One line must carry up to 1000 sccm of mixed process gas from a gas box to the top of a vacuum chamber beside it. Both ends are butt-welded to glands for 1/4 inch tube that point straight up: taking the upper end of the chamber's gland as datum, the other lies 408.2 mm to the right and 251.5 mm lower, in the same vertical plane, and over the chamber the space is free from 20 mm below the datum to 68 mm above it. Oxygen and hydrogen both pass through at different times, the line must not shed particles or leak, and the yearly need is 30.

Because both glands open upwards, the line has to rise, cross and come down again. One tube with two bends does that without a joint between the glands.

It is 316L, 6.35 mm outside with a 0.9 mm wall, which suits the glands and welds to them in the same metal. The 4.55 mm bore is ample for 1000 sccm.

From the chamber's end it rises 48 mm, runs 408.2 mm across and drops 299.5 mm. The crossing's upper side lies 51 mm above the datum, inside the 68 mm allowed. Both bends have a 20 mm centreline radius, about three times the tube's diameter, which a bender makes without flattening it. The short leg keeps 28 mm straight below its bend for the bender's clamp and the weld.

Both bends lie in one plane, so there is no twist angle to set.

The part in build123d (millimetres):

```python
"""Gas tube."""

from build123d import *

SHEET = 1.5  # the gas box's wall
DATUM = Vector(-155, -15, 1175)
ROOM, ROOM_DEEP = 400, 490
SLAB = 25
HALF = ROOM / 2
OUT_Z = HALF + SLAB
TABLE_Y = ROOM_DEEP / 2
GAS_X = 230
GAS_PLATE = 6
FLOW_AXIS = 12.7
GAS_STUB = 27.5
GLAND = 28
MANIFOLD_Z = (880, 1155)
GAS_FOOT = 3
LINE_X = GAS_X + SHEET + GAS_PLATE + GAS_FOOT + FLOW_AXIS
RING_R = 135
FEED_Y = DATUM.Y + TABLE_Y - RING_R
FEED_HIGH = 34
GAS_TUBE, GAS_TUBE_WALL, GAS_TUBE_R, GAS_TUBE_Z = 6.35, 0.9, 20, 1510
CEILING_AT = Vector(0, TABLE_Y, OUT_Z)
FEED_TOP = DATUM + CEILING_AT + Vector(0, -RING_R, FEED_HIGH)
MANIFOLD_TOP = Vector(LINE_X, FEED_Y, MANIFOLD_Z[1] + GAS_STUB)

end, high = MANIFOLD_TOP - FEED_TOP, GAS_TUBE_Z - FEED_TOP.Z - GLAND
with BuildPart() as p:
    with BuildLine(Plane.XZ) as path:
        FilletPolyline((0, 0), (0, high), (end.X, high), (end.X, end.Z), radius=GAS_TUBE_R)
    with BuildSketch():
        Circle(GAS_TUBE / 2)
        Circle(GAS_TUBE / 2 - GAS_TUBE_WALL, mode=Mode.SUBTRACT)
    sweep(path=path.wire())

result = p.part
```
